- Shields the rectifier and regulator at an alternator's rear and admits the cooling air.
- Datum: shaft axis and the housing's flat seat ring, 109 to 114.6 mm across, z rearward.
- Screw posts, M4, end at z 19.5: radius 49.5, at -16 and -100°.
- Live parts reach z 20.5 and may be at 150 °C; earthed screw heads reach z 22.6. The regulator lies at -78°.
- At the side, the live heat sink reaches radius 53 between z 10.5 and 14.5. Three live copper links, 8 wide with round ends, reach radius 54 between z 17.5 and 19.5, at 24, 104 and 174°; play in their mounting can bring them 0.5 mm farther out.
- A battery stud in a 9 mm sleeve comes out at radius 45, 140°. Its insulating collar, 19 across, rests on the cover at z 26.5, with a tail in an air slot.
- Two signal terminals, 7 mm across at their washers, come out at radius 44.5, 94° and radius 42, 56°.
- A spacer 20 across turns in the middle; a flange turns at z 53.
- Air up to 80 °C, spray, dust; 20,000 a year.

Live terminals pass through this cover, so plastic saves the further insulators that sheet metal would need. Glass-filled PA6 stands the warm air, and the flame-retardant grade suits a part so close to the rectifier.

It is a shallow cup 114 mm across with a 2 mm wall, thinner only in three reliefs, and drafted to leave the mould without slides. Its flat face is at z 26.5, where the battery stud's collar needs it. The inside of the face is then 4 mm clear of the hot live parts.

The side wall is closer to them. It clears the heat sink by 1.7 mm, but a plain wall would clear the ends of the three copper links by only 0.5 mm. The links can shift 0.5 mm and the cover 0.25 mm on its screws, so hot copper could touch the plastic. The wall therefore has three reliefs on its inside, 10 mm wide at the rim and 1 mm deep, at 24, 104 and 174°, from the rim up to z 20.5. They leave about 1 mm of wall and 1.5 mm of air, or 0.7 mm when all the play is taken up, and still need no slides.

Nine radial slots between radii 22 and 50 admit the air. The battery stud comes out through the wide end of one, which also takes the collar's tail. Each signal terminal has a 9 mm hole that runs into a slot.

Two recesses sink to the posts, so the screw heads lie below the face. The middle rises to a hub with a 23 mm hole, 1.5 mm clear of the turning spacer. On the regulator's side a bulge reaches z 39.5, 13.5 mm short of the flange.

The model, in CadQuery:

```python
"""Cover. Here its rim, which rests on the housing's seat ring, is at z = 48.5, so z is 48.5 more than in the brief."""

from math import cos, radians, sin, tan
import cadquery as cq

CLEAR = {3: 3.2, 4: 4.5, 5: 5.5, 6: 6.6}
DRAFT = 1.5
CORE_DRAFT = 3
COVER_R, COVER_RIM, COVER_FACE, COVER_CORNER, COVER_WALL = 57, 48.5, 75, 7, 2
HUB_FOOT_R, HUB_TOP_R, HUB_TOP, HUB_HOLE_D = 19, 15, 83, 23
BULGE_FOOT, BULGE_TOP, BULGE_EDGE = 66, 88, 3
BULGE = [(-38, -7, 4), (-39.5, -13, 4), (-50.5, -32, 14), (-29, -46.5, 14), (0, -38, 12), (28, -34, 12), (45, -22, 7), (41, -9, 4), (42, 2.5, 6)]  # x, y, corner radius
BULGE_HOLE, BULGE_HOLE_D = (33.5, -6), 3.5
VENT_MIDDLE, VENT_PITCH, VENT_IN, VENT_OUT = 97, 21.5, 22, 50
NARROW_VENT, WIDE_VENT, SQUARE_VENT = (4.5, 9.5), (8, 12), (6, 10)  # widths at the inner and outer end
COVER_SCREWS, COVER_SEAT = [(49.5, -16), (49.5, -100)], 70  # radius, angle
IGNITION_AT, SPEED_AT = (44.5, 94), (42, 56)
LINK_ANGLES, RELIEF_W, RELIEF_DEPTH, RELIEF_TOP = (24, 104, 174), 10, 1, 69  # inside the side wall, round the ends of the live links


def polar(radius, angle):
    return radius * cos(radians(angle)), radius * sin(radians(angle))


def lean(height, angle=DRAFT):
    return height * tan(radians(angle))


def spots(places):
    return [polar(*place) for place in places]


SMALL_STUDS = spots([IGNITION_AT, SPEED_AT])


def outline(corners):
    """A face through (x, y) or (x, y, corner radius)."""
    points = [cq.Vector(c[0], c[1], 0) for c in corners]
    face = cq.Face.makeFromWires(cq.Wire.makePolygon(points, close=True))
    for x, y, radius in (c for c in corners if len(c) == 3):
        corner = min(face.Vertices(), key=lambda v: (v.Center() - cq.Vector(x, y, 0)).Length)
        face = face.fillet2D(radius, [corner])
    return face


def shrunk(corners, inset):
    """Counterclockwise (x, y, corner radius) with every side moved inward."""
    up = cq.Vector(0, 0, 1)
    points = [cq.Vector(x, y, 0) for x, y, _ in corners]
    moved = []
    for i, (_, _, radius) in enumerate(corners):
        before = up.cross((points[i] - points[i - 1]).normalized())
        after = up.cross((points[(i + 1) % len(points)] - points[i]).normalized())
        point = points[i] + (before + after) * (inset / (1 + before.dot(after)))
        convex = before.cross(after).z > 0
        moved.append((point.x, point.y, radius - inset if convex else radius + inset))
    return moved


def revolved(corners):
    """A solid about z through (r, z) or (r, z, corner radius)."""
    profile = outline(corners).rotate(cq.Vector(0, 0, 0), cq.Vector(1, 0, 0), 90)
    return cq.Workplane("XZ").add(profile).revolve(360, (0, 0, 0), (0, 1, 0))


def teardrop(widths):
    """A radial slot on +x with round ends."""
    small, large = widths[0] / 2, widths[1] / 2
    near, far = VENT_IN + small, VENT_OUT - large
    back = (large - small) / (far - near)
    ends = [(near, small), (far, large)]
    a, b = ((x - r * back, r * (1 - back**2) ** 0.5) for x, r in ends)
    return (
        cq.Workplane("XY")
        .moveTo(*a)
        .lineTo(*b)
        .threePointArc((VENT_OUT, 0), (b[0], -b[1]))
        .lineTo(a[0], -a[1])
        .threePointArc((VENT_IN, 0), a)
        .close()
    )


def cover_form(inset=0):
    """The cover as a solid; with the wall as inset, the room inside it."""
    r, face = COVER_R - inset, COVER_FACE - inset
    top = BULGE_TOP - inset
    sections = [
        outline(shrunk(BULGE, inset + lean(z - BULGE_FOOT))).outerWire().translate(cq.Vector(0, 0, z))
        for z in (BULGE_FOOT, top)
    ]
    form = cq.Workplane(obj=cq.Solid.makeLoft(sections, True)).faces(">Z").edges().fillet(BULGE_EDGE - inset)
    form = form.cut(revolved([(0, HUB_TOP - inset), (HUB_TOP_R + inset, HUB_TOP - inset), (HUB_TOP_R + 1 + inset, BULGE_TOP), (0, BULGE_TOP)]))
    form = form.union(revolved([(0, COVER_RIM), (r, COVER_RIM), (r - lean(face - COVER_RIM), face, COVER_CORNER - inset), (HUB_FOOT_R - 0.6 * inset, face, 2 + inset),
                                (HUB_TOP_R - 0.6 * inset, HUB_TOP - inset, 2.5 - inset), (0, HUB_TOP - inset)]))
    depth = COVER_FACE - COVER_SEAT + inset
    width = 9.5 + 2 * inset
    floor_width = width - 2 * lean(depth, CORE_DRAFT)
    for radius, angle in COVER_SCREWS:
        recess = (
            cq.Workplane("XY", origin=(radius + 5, 0, COVER_FACE - depth))
            .slot2D(10 + floor_width, floor_width)
            .workplane(offset=depth)
            .slot2D(10 + width, width)
            .loft(ruled=True)
        )
        form = form.cut(recess.rotate((0, 0, 0), (0, 0, 1), angle))
    return form


oblong = cq.Workplane("XY").add(
    outline([(r, side * w / 2, 2) for r, w, side in ((VENT_IN + 1, SQUARE_VENT[0], -1), (VENT_OUT - 2, SQUARE_VENT[1], -1),
                                                     (VENT_OUT - 2, SQUARE_VENT[1], 1), (VENT_IN + 1, SQUARE_VENT[0], 1))])
)
from_middle = [
    vent.extrude(-COVER_WALL - 0.5).translate((0, 0, COVER_FACE))
    for vent in (oblong, oblong, teardrop(WIDE_VENT), teardrop(NARROW_VENT), teardrop(NARROW_VENT))
]

cover = cover_form().cut(cover_form(COVER_WALL))
relief_r, relief_h = COVER_R - COVER_WALL + RELIEF_DEPTH, RELIEF_TOP - COVER_RIM
relief_floor = revolved([(0, COVER_RIM), (relief_r, COVER_RIM), (relief_r - lean(relief_h), RELIEF_TOP), (0, RELIEF_TOP)])
relief = (
    cq.Workplane("XY", origin=(COVER_R, 0, COVER_RIM))
    .rect(10, RELIEF_W)
    .workplane(offset=relief_h)
    .rect(10, RELIEF_W - 2 * lean(relief_h))
    .loft(ruled=True)
)
for angle in LINK_ANGLES:
    cover = cover.cut(relief.rotate((0, 0, 0), (0, 0, 1), angle).intersect(relief_floor))
for k in range(-4, 5):
    cover = cover.cut(from_middle[abs(k)].rotate((0, 0, 0), (0, 0, 1), VENT_MIDDLE + k * VENT_PITCH))
cover = cover.cut(
    cq.Workplane("XY", origin=(0, 0, COVER_FACE)).pushPoints(SMALL_STUDS).circle(4.5).extrude(-COVER_WALL - 0.5)
)
for places, diameter in (([(0, 0)], HUB_HOLE_D), ([BULGE_HOLE], BULGE_HOLE_D), (spots(COVER_SCREWS), CLEAR[4])):
    cover = cover.cut(cq.Workplane("XY").pushPoints(places).circle(diameter / 2).extrude(BULGE_TOP + 1))

result = cover
```
